Head plate of an overhead delta robot: it joins three shoulder drives to a roof frame. Datum: robot axis and underside; (x,y) in mm. Drive items repeat every 120°.

1. Roof seats: M12 from below at (30/110/190/270,±510) and (−472,±40/±120); Ø10 pins at (150,±510).
2. Each drive, underneath: M10 from above, x=90/128/172/210, y=−38.5; Ø8 dowels at x=109/191; torque 530 Nm.
3. Its cover: M5 (60/240,−100/−325). Plugs pass: Ø26 (150,−216), Ø16 (150,−344). 80 fan on top (150,−152), M4 on 71.5 square.
4. Its arm, 44 wide on y=0, rises through beyond x=200; stop pad below, M5 (109/145,0).
5. Centre, on top: Ø124 ring, Ø60 spigot, four M6 on Ø106, on the x and y axes.
6. On top, M5: box (54/160,415/465), clamps (74,−125), (105,65), (−135,40), (−30,190), (246,99), earth (275,330). M4: ejector (208,175/269).
7. Three M12 lifting eyes; 40 kg at most; 40 a year.

The drives' moments enter near the middle, while the tabs only reach out to the roof. So the plate is 50 mm thick within a 230 mm radius, but for the bays and the well, and 20 mm elsewhere. It weighs about 35 kg; 50 mm all over would add 0.37 m² × 30 mm × 2,700 kg/m³ = 30 kg and break the limit.

The thick middle runs on past the third drive (at 240°). Cutting it away where x < 0 and y < −85 would save about 1.2 kg, but leave only 20 mm over three of that drive's four M10 screws, with (20/50)³ = 6% of the bending stiffness. The limit allows the 1.2 kg.

It is milled from 55 mm 6061 plate, which leaves stock to face the underside flat for the drives, and needs no mould or weld at this volume. Everything that places the drives is drilled from below in one set-up, so their angles don't depend on turning the plate over.

Of each drive's two dowels, one enters a reamed hole and the other a slot 1 mm longer, which sets the angle without fighting the spacing. Notches from radius 162 let the arms rise. The thick middle has bays for the fans and a 130 mm well for the central ring. The bracket and cover screws seat at the 20 mm level, in spotfaces where the plate is thick.

The model, in CadQuery:

```python
"""Base plate."""

import math
import cadquery as cq

SHOULDER_R = 150
AZIMUTHS = (0, 120, 240)
PITCH = {3: 0.5, 4: 0.7, 5: 0.8, 6: 1, 7: 0.75, 8: 1.25, 10: 1.5, 12: 1.75, 16: 2, 18: 1, 20: 2.5}
CLEAR = {3: 3.4, 4: 4.5, 5: 5.5, 6: 6.6, 8: 9, 10: 11, 12: 13.5, 16: 18, 20: 22}
LEAD = 0.5  # lead-in chamfer
DOWEL_PRESS = 0.02  # off the reamer of the hole that keeps a dowel
DOWEL_FLOAT, DOWEL_SLIP = 1, 0.02  # of two dowels one locates in a reamed hole; the other only clocks, in a slot so much longer and wider
EDGE = 0.3  # broken edge
SEAT = dict(bolts=510)  # front and rear
SIDE_SEAT = dict(bolts=472)
SEAT_BOLTS = (-120, -40, 40, 120)
SEAT_PIN = 10
BASE_T = 20
TAB_W, TAB_Y, SIDE_TAB_X = 300, 545, 505
NOTCH_R, NOTCH_W, WING_R = 162, 40, 250  # the notch that a rising arm swings into
CORE_R, CORE_T, CORE_BORE, CORE_FILLET, CORE_CORNER = 230, 50, 130, 10, 3  # the thick middle, which takes the drives' torque
LIFTING_HOLE, LIFTING_TAP = (-120, 190), 22  # beside each drive, for an M12 eye bolt
CENTRE_HOLE = 60
POWER_HOLE, SIGNAL_HOLE = 30, 20  # the plugs pass through
FAN_HOLE = 76
FAN_SCREWS = 71.5
FAN_Z = 152
FAN_BAY = 44
BASE_EARTH = (275, 330)
STOP_PAD_R = 127
STOP_SCREWS = (-18, 18)
BRACKET_Z = 26
BRACKET_T = 25
BRACKET_SCREWS, BRACKET_DOWELS = (-60, -22, 22, 60), (-41, 41)
REDUCER_Z = BRACKET_Z + BRACKET_T
REDUCER_L = 57
ADAPTER_Z = REDUCER_Z + REDUCER_L
ADAPTER_T = 38
MOTOR_Z = ADAPTER_Z + ADAPTER_T
BIG = dict(power=70, signal=198)
COVER_SCREWS = [(x, z) for z in (100, 325) for x in (-90, 90)]
RING_PCD = 106
BOX_AT = (146, 440)  # a key passes between its glands to the cover screw
BOX_SCREWS = [(x, y) for x in (-92, 14) for y in (-25, 25)]
EJECTOR_AT = (208, 222)
EJECTOR_SCREWS = (-47, 47)
SADDLES = [(74, -125), (105, 65), (-135, 40), (-30, 190)]
HOSE_CLAMP = (246, 99)  # on the edge of the first arm's notch


def turned(points, degrees):
    c, s = math.cos(math.radians(degrees)), math.sin(math.radians(degrees))
    return [(x * c - y * s, x * s + y * c) for x, y in points]


def grid_of(x, y=None):
    return [(a * x / 2, b * (y or x) / 2) for a, b in ((1, 1), (-1, 1), (-1, -1), (1, -1))]


def core(d):
    return round(d - PITCH[d], 1)


def drilled(body, points, z, d, depth, up=False):
    """Blind holes from height z, downwards unless up."""
    drills = cq.Workplane("XY", origin=(0, 0, z)).pushPoints(points).circle(d / 2).extrude(depth if up else -depth)
    return body.cut(drills)


def tapped(body, points, z, d, depth, up=False):
    """A blind thread; the tap drill goes three pitches further."""
    body = drilled(body, points, z, core(d), depth + 3 * PITCH[d], up)
    return drilled(body, points, z, d, depth, up)


def lead_in(body, points, z, d, size=LEAD):
    for x, y in points:
        cone = cq.Solid.makeCone(d / 2, d / 2 + size, size, pnt=cq.Vector(x, y, z - size))
        body = body.cut(cq.Workplane(obj=cone))
    return body


def dowel_slots(body, points, d, depth):
    """Each lies along its drive's x, which points to the other dowel."""
    for point, a in zip(points, AZIMUTHS):
        slot = cq.Workplane("XY").pushPoints([point]).slot2D(d + DOWEL_FLOAT, d + DOWEL_SLIP, a).extrude(depth)
        body = body.cut(slot)
    return body


def over_drives(points):
    """Points (x, z) of each drive, as they lie on the base plate."""
    return [p for a in AZIMUTHS for p in turned([(SHOULDER_R + x, -z) for x, z in points], a)]


MOUNT_HOLES = [(TAB_W / 2 + x, y) for y in (-SEAT["bolts"], SEAT["bolts"]) for x in SEAT_BOLTS] + [(-SIDE_SEAT["bolts"], y) for y in SEAT_BOLTS]
BRACKET_HOLES = over_drives([(x, BRACKET_Z + BRACKET_T / 2) for x in BRACKET_SCREWS])
DOWEL_HOLES = over_drives([(x, BRACKET_Z + BRACKET_T / 2) for x in BRACKET_DOWELS])
COVER_HOLES = over_drives(COVER_SCREWS)
STOP_HOLES = over_drives([(STOP_PAD_R - SHOULDER_R + x, 0) for x in STOP_SCREWS])
POWER_HOLES = over_drives([(0, MOTOR_Z + BIG["power"])])
SIGNAL_HOLES = over_drives([(0, MOTOR_Z + BIG["signal"])])
FANS = over_drives([(0, FAN_Z)])
FAN_HOLES = over_drives([(x, FAN_Z + y) for x, y in grid_of(FAN_SCREWS)])
LIFTING_HOLES = over_drives([LIFTING_HOLE])
PIN_HOLES = [(TAB_W / 2, -SEAT["bolts"]), (TAB_W / 2, SEAT["bolts"])]
RING_HOLES = [p for a in (0, 90, 180, 270) for p in turned([(RING_PCD / 2, 0)], a)]
BOX_HOLES = [(BOX_AT[0] + x, BOX_AT[1] + y) for x, y in BOX_SCREWS]
EJECTOR_HOLES = [(EJECTOR_AT[0], EJECTOR_AT[1] - x) for x in EJECTOR_SCREWS]
BASE_TAP, BASE_DOWEL_DEPTH, BASE_SPOTS = 12, 14, {10: 18, 5: 11}


def base_outline(thickness):
    """Three tabs that lie on the roof's seats, with a notch for each arm between them."""
    right, rear, front = (turned([(WING_R, -BRACKET_Z), (NOTCH_R, -BRACKET_Z), (NOTCH_R, NOTCH_W)], a) for a in AZIMUTHS)
    side = -front[0][1]
    points = [(0, -TAB_Y), (TAB_W, -TAB_Y), (TAB_W, -230), *right, (TAB_W, 120), (TAB_W, TAB_Y), (0, TAB_Y), (0, 300), *rear,
              (-260, side), (-SIDE_TAB_X, side), (-SIDE_TAB_X, -side), *front, (0, -280)]
    return cq.Workplane("XY").polyline(points).close().extrude(thickness).edges("|Z").fillet(9)


def base_core():
    """The thick middle, with a bay for each fan and a well for the central ring; it reaches over all the bracket screws."""
    middle = (
        cq.Workplane("XY").circle(CORE_R).extrude(CORE_T)
        .intersect(base_outline(CORE_T))
        .cut(cq.Workplane("XY").circle(CORE_BORE / 2).extrude(CORE_T))
    )
    bay = (
        cq.Workplane("XY").box(CORE_R, CORE_R, CORE_T, centered=False)
        .edges("|Z").fillet(CORE_FILLET)
        .translate((SHOULDER_R - FAN_BAY, FAN_BAY - FAN_Z - CORE_R, 0))
    )
    for a in AZIMUTHS:
        middle = middle.cut(bay.rotate((0, 0, 0), (0, 0, 1), a))
    return (
        middle.edges("|Z")
        .filter(lambda e: math.hypot(e.Center().x, e.Center().y) > CORE_R - 0.1)
        .fillet(CORE_CORNER)
    )


BASE_TAPS = ((RING_HOLES, 6), ([*BOX_HOLES, HOSE_CLAMP, BASE_EARTH], 5), (EJECTOR_HOLES + FAN_HOLES, 4))
BASE_OPENINGS = (([(0, 0)], CENTRE_HOLE), (POWER_HOLES, POWER_HOLE), (SIGNAL_HOLES, SIGNAL_HOLE), (FANS, FAN_HOLE))

base = base_outline(BASE_T).union(base_core().faces(">Z").edges().chamfer(EDGE))
base = drilled(base, MOUNT_HOLES, 0, 12, BASE_T, up=True)
base = drilled(base, PIN_HOLES, 0, SEAT_PIN - DOWEL_PRESS, BASE_T, up=True)
base = drilled(base, DOWEL_HOLES[::2], 0, 8, BASE_DOWEL_DEPTH, up=True)
base = dowel_slots(base, DOWEL_HOLES[1::2], 8, BASE_DOWEL_DEPTH)
base = tapped(base, STOP_HOLES, 0, 5, BASE_TAP, up=True)
for points, d in ((BRACKET_HOLES, 10), (COVER_HOLES, 5)):
    base = drilled(base, points, BASE_T, CLEAR[d], BASE_T)
    base = drilled(base, points, CORE_T, BASE_SPOTS[d], CORE_T - BASE_T)
for points, d in BASE_OPENINGS:
    base = drilled(base, points, BASE_T, d, BASE_T)
for points, d in BASE_TAPS:
    base = tapped(base, points, BASE_T, d, BASE_TAP)
base = tapped(base, SADDLES, CORE_T, 5, BASE_TAP)
base = tapped(base, LIFTING_HOLES, CORE_T, 12, LIFTING_TAP)
base = lead_in(base, LIFTING_HOLES, CORE_T, 12)

result = base
```
